One long side of a micro servo's plastic case carries a label with its type and ratings. The flat there is 21.6 mm long and runs from the case's bottom face up to mounting tabs at 15.9 mm. A joint between two case parts crosses it 4.5 mm above the bottom, and both parts lean back half a degree from that joint. The label's top edge sits 0.15 mm under the tabs, and it should reach past the joint. The case is 12.2 mm wide and must still slip through a 12.7 mm window with the label on. It is handled with bare fingers, indoors. Quantity: 500,000 a year.

The window leaves 0.5 mm over the case's width, so the label has to be thin. I use self-adhesive PET film, 0.1 mm thick, which brings the width to 12.3 mm and stands handling better than paper.

It is 17.4 mm long, which leaves 2.1 mm of flat at each end for placing it by hand. At 12.3 mm high, with its top edge 0.15 mm under the tabs, it reaches 1.05 mm past the joint. The half-degree lean on either side is slight enough for the film to follow.

The corners are rounded to 0.5 mm, because a sharp corner is the first place to lift under a finger. A steel-rule die blanks the outline in one stroke.

The part in CadQuery (millimetres):

```python
"""Label, drawn flat. The origin is the middle of its adhesive face, which sits 9.6 mm above the case's bottom face."""

import cadquery as cq

LABEL_L = 17.4
LABEL_H = 12.3
LABEL_T = 0.1
LABEL_R = 0.5

label = (
    cq.Workplane("XY")
    .rect(LABEL_L, LABEL_H)
    .extrude(LABEL_T)
    .edges("|Z")
    .fillet(LABEL_R)
)

result = label
```
